At each shoulder of a robot, three thin plastic covers meet above an aluminium plate, and something has to hold them up there. One design should serve left and right; 400 a year.

Datum: the plate's top is z = 0, its front edge y = 0, the robot's middle x = 0.

- The plate is 4 mm thick and ends at y = 118. It has M4 threads at x = 128, y = 26 and 101.
- The shoulder covers' underside is at z = 23.6 at y = 0, 43 at y = 86, 41 at y = 136 and 33.6 at y = 158. It is the same across x.
- Front and back shoulder covers meet at y = 136, behind the plate's edge. Both need support.
- The collar's side wall comes down at x = 113 to 115, and the front shoulder cover begins at x = 116.
- A tongue on that cover starts at x = 158.

A visitor may lean on the shoulder with 200 N.

Support is needed 18 mm behind the plate's edge, so the block has to overhang. It runs from y = 0 to 158 and is 36 mm wide, from x = 110 to 146. That takes in the collar's wall and 30 mm of the shoulder cover, and stays clear of the tongue.

Its top follows the covers' underside with a gap of 0.3 mm, so they touch down only when someone leans on them. Filament printing in ABS makes this curved top without a tool. The overhang's underside rises 28 mm over 40 mm from the plate's edge. That is 35°, flatter than the 45° that prints unaided, so the block prints upright with support under this slope.

At the plate's edge the section is 36 wide and about 42 high. 200 N at 18 mm gives well under 1 N/mm² there.

An opening of 22 x 54 mm, right through between the screws, saves plastic and printing time. The screw heads sit in 9 mm holes on a 6 mm floor, so an M4 x 10 fills the plate's 4 mm of thread. The block is symmetrical across its width and fits either side.

CAD program (CadQuery, mm):

```python
"""Saddle. Stands on the plate (the bridge), under the collar's side and the front and back shoulder covers.
Here the plate's top is z = 1185 and its front edge y = 34; x = 0 is the block's own middle, 128 from the robot's."""

import cadquery as cq

WALL = 3  # formed ABS covers
LEAN = 8
HUMP_Y = 276
TOP_SEAM_Y, TOP_Z = 214, 432
CHEST = [(0, 362, 95), (TOP_SEAM_Y - 50, TOP_Z - 2, 200)]
NAPE = (HUMP_Y, TOP_Z - 3, 60)
TORSO_TOP = [(0, 280), *CHEST, (TOP_SEAM_Y, TOP_Z), NAPE, (HUMP_Y, 280)]
CLEAR = {3: 3.4, 4: 4.5, 5: 5.5, 6: 6.6, 8: 9}  # ISO 273 clearance holes
BRIDGE_Z = 1185
SADDLE_W = 36
SADDLE_SCREW_Y = (60, 135)
SADDLE_FLOOR = 6
FAR = 700

front, back = 34, 152
screws = [(0, y) for y in SADDLE_SCREW_Y]
inset = WALL + 0.3

# The room inside the torso's covers
torso = (
    cq.Workplane("YZ")
    .polyline([corner[:2] for corner in TORSO_TOP])
    .close()
    .offset2D(-inset)
    .extrude(FAR, both=True)
)
for y, z, r in (*CHEST, NAPE):
    torso = torso.edges(cq.selectors.NearestToPointSelector((0, y, z))).fillet(r - inset)
torso = torso.rotate((0, 0, 0), (1, 0, 0), -LEAN).translate((0, -102, 831))

pocket = (
    cq.Workplane("XY", origin=(0, sum(SADDLE_SCREW_Y) / 2, BRIDGE_Z))
    .rect(SADDLE_W - 14, 54)
    .extrude(60)
    .edges("|Z")
    .fillet(5)
)
holes = cq.Workplane("XY", origin=(0, 0, BRIDGE_Z)).pushPoints(screws).circle(CLEAR[4] / 2).extrude(60)
head_holes = (
    cq.Workplane("XY", origin=(0, 0, BRIDGE_Z + SADDLE_FLOOR))
    .pushPoints(screws)
    .circle(9 / 2)
    .extrude(60 - SADDLE_FLOOR)
)

result = (
    cq.Workplane("YZ")
    .polyline([
        (front, BRIDGE_Z),
        (back, BRIDGE_Z),
        (back + 40, BRIDGE_Z + 28),
        (back + 40, BRIDGE_Z + 60),
        (front, BRIDGE_Z + 60),
    ])
    .close()
    .extrude(SADDLE_W / 2, both=True)
    .intersect(torso)
    .cut(pocket)
    .cut(holes)
    .cut(head_holes)
)
```
